- Driven wheel of a toothed belt that turns a hollow shaft at 280 rpm or more.
- Motor: 0.08 N m at 1,800 rpm, with a 16-tooth pulley, 51.5 mm from the shaft's axis.
- Belt: 2 mm pitch, round teeth, 6 mm wide, 220 mm long.
- Shaft: Ø44 with two flats 41 mm apart. Datum is the lower end of the flats; they run up to a bearing at 10.5 mm.
- Bearing: inner ring Ø44.2 outside, which turns with the shaft; fixed outer ring Ø47.8 inside, which must not be touched.
- The belt's middle runs at 4 mm above the datum.
- Room round the axis: Ø80.
- Inside a closed head, with some solvent vapour, and close to people who work quietly.
- Quantity: 4,000 a year.

Belt length and shaft distance settle the size. With 90 and 16 teeth at 51.5 mm, the belt path comes to 220 mm. The shaft then turns at 1,800 x 16 / 90 = 320 rpm, with 0.45 N m.

That is about 16 N at the teeth, light enough for plastic. The wheel is moulded in acetal, which runs quietly with the belt and needs no tooth cutting.

The toothed rim is 8 mm wide for the 6 mm belt, whose middle runs at 4. A groove 6 mm deep, cored from below, separates rim and bore. It keeps the rim about 2 mm thick, so the teeth don't sink or go out of round.

The bore copies the shaft with 0.03 mm a side at its narrow upper end, and its two flats carry the torque. A boss makes the wheel 10.4 mm tall. It is thus held between the ends of the flats and the bearing's inner ring with 0.1 mm of play, and needs no screw. The boss is 47 mm across at the top, inside the fixed outer ring.

The part in build123d (millimetres):

```python
"""Hub pulley."""

from math import pi, radians, tan
from build123d import *

HEAD_SEAM = -20
HUB_D, HUB_FLATS, PULLEY_Z, PULLEY_W = 44, 41, -30.5, 8
LARGE_TEETH = 90


def rod(start, end, d, draft=0):
    """A round from start, where it is d across, that widens toward end by draft degrees."""
    way = Vector(end) - Vector(start)
    if not draft:
        return Solid.make_cylinder(d / 2, way.length, Plane(start, z_dir=way))
    return Solid.make_cone(d / 2, d / 2 + way.length * tan(radians(draft)), way.length, Plane(start, z_dir=way))


def turned(section):
    with BuildPart() as part:
        with BuildSketch(Plane.XZ):
            Polygon(*section, align=None)
        revolve(axis=Axis.Z)
    return part.part


def tip_radius(teeth):
    return teeth / pi - 0.254  # 2 mm round-tooth belt


def toothed(teeth):
    with BuildSketch() as wheel:
        Circle(tip_radius(teeth))
        with PolarLocations(tip_radius(teeth) - 0.15, teeth):
            Circle(0.6, mode=Mode.SUBTRACT)
    return wheel.sketch


PULLEY_BOSS, PULLEY_BOSS_R = HEAD_SEAM - PULLEY_Z - 0.1, 23.5  # lies between the ends of the flats and the upper bearing

with BuildPart() as pulley:
    extrude(toothed(LARGE_TEETH), amount=PULLEY_W)
    add(rod((0, 0, PULLEY_BOSS), (0, 0, 0), 2 * PULLEY_BOSS_R, 2))
    with BuildSketch(Plane.XY.offset(PULLEY_BOSS)):
        Circle(HUB_D / 2 + 0.03)
        Rectangle(2 * HUB_D, HUB_FLATS + 0.06, mode=Mode.INTERSECT)
    extrude(amount=-PULLEY_BOSS, taper=-0.6, mode=Mode.SUBTRACT)
    add(turned([(24.2, 0), (26, 0), (25.8, PULLEY_W - 2), (24.4, PULLEY_W - 2)]), mode=Mode.SUBTRACT)

result = pulley.part
```
